A telescopic shaft turns a robot's gripper. Its sliding bar leaves through a foot block, and this part guides it there.

Datum: the bar's axis at the foot block's top face, z up.
- Bar: 10 mm, ground, sliding up and down.
- Two lined bushes, 10 × 12 × 12 mm, to be held as far apart as the room allows.
- Foot block: 14 mm bore through its 16 mm thickness; two M2 threads at x = ±9.5.
- At full stretch a slider comes down around the bar: its middle stops at z = 20, and its two legs stand 12 mm from the axis on the ±y sides.
- Tilting couple on the bar: about 3 N·m, from a universal joint bent 35° at 4.5 N·m.
- The bushes wear and must be renewable. Open goods lie below, so no rust.

Guiding length is what resists the tilt, so the collar uses the room both ways: down through the whole foot block and 17 mm up, 3 mm short of the slider. That makes 33 mm overall. The bushes sit at its two ends with centres 21 mm apart, and even if they took the whole couple alone they would bear 3 / 0.021 = 143 N each.

Between the 12 mm bush seat and the 14 mm outside only 1 mm of wall is left. Stainless 303 is stiff enough for that, turns well and won't rust over the goods. Turning the pilot and reaming the bore through keeps both seats in line.

A flange 2 mm thick and 23 mm across bears on the block and takes the two M2 screws; it clears the slider's legs by 0.5 mm. With the screws out, collar and bushes lift out of the block together.

The part in FreeCAD (millimetres):

```python
"""Collar. It holds the bar's two bushes in the foot block; its flange bears on z = 0."""

import FreeCAD as App
import Part
from FreeCAD import Vector

CLEAR = {2: 2.4, 3: 3.4, 4: 4.5, 5: 5.5, 6: 6.6, 8: 9, 10: 11}
SLIP = 0.02  # what a located shaft is under its hole
BAR_D = 10
BUSH_WALL = 1
FOOT_T = 16
FOOT_BOSS = 23
COLLAR_D = 14
COLLAR_L = 17
COLLAR_FLANGE = 2
COLLAR_SCREWS = [(-9.5, 0), (9.5, 0)]


def section(points):
    """A half section for a revolve about z, from (radius, z)."""
    return Part.Face(Part.makePolygon([Vector(r, 0, z) for r, z in points + points[:1]]))


BAR_SEAT = BAR_D + 2 * BUSH_WALL

r, pilot, flange = COLLAR_D / 2, (COLLAR_D - SLIP) / 2, FOOT_BOSS / 2
bore = BAR_SEAT / 2
collar = section([
    (pilot - 0.3, -FOOT_T),
    (pilot, 0.3 - FOOT_T),
    (pilot, 0),
    (flange, 0),
    (flange, COLLAR_FLANGE),
    (r, COLLAR_FLANGE),
    (r, COLLAR_L - 0.3),
    (r - 0.3, COLLAR_L),
    # Reamed hole with a lead-in at both ends.
    (bore + 0.3, COLLAR_L),
    (bore, COLLAR_L - 0.3),
    (bore, 0.3 - FOOT_T),
    (bore + 0.3, -FOOT_T),
]).revolve(Vector(0, 0, 0), Vector(0, 0, 1), 360)

for x, y in COLLAR_SCREWS:
    collar = collar.cut(Part.makeCylinder(CLEAR[2] / 2, COLLAR_FLANGE, Vector(x, y, 0)))

result = collar
Part.show(result)
```
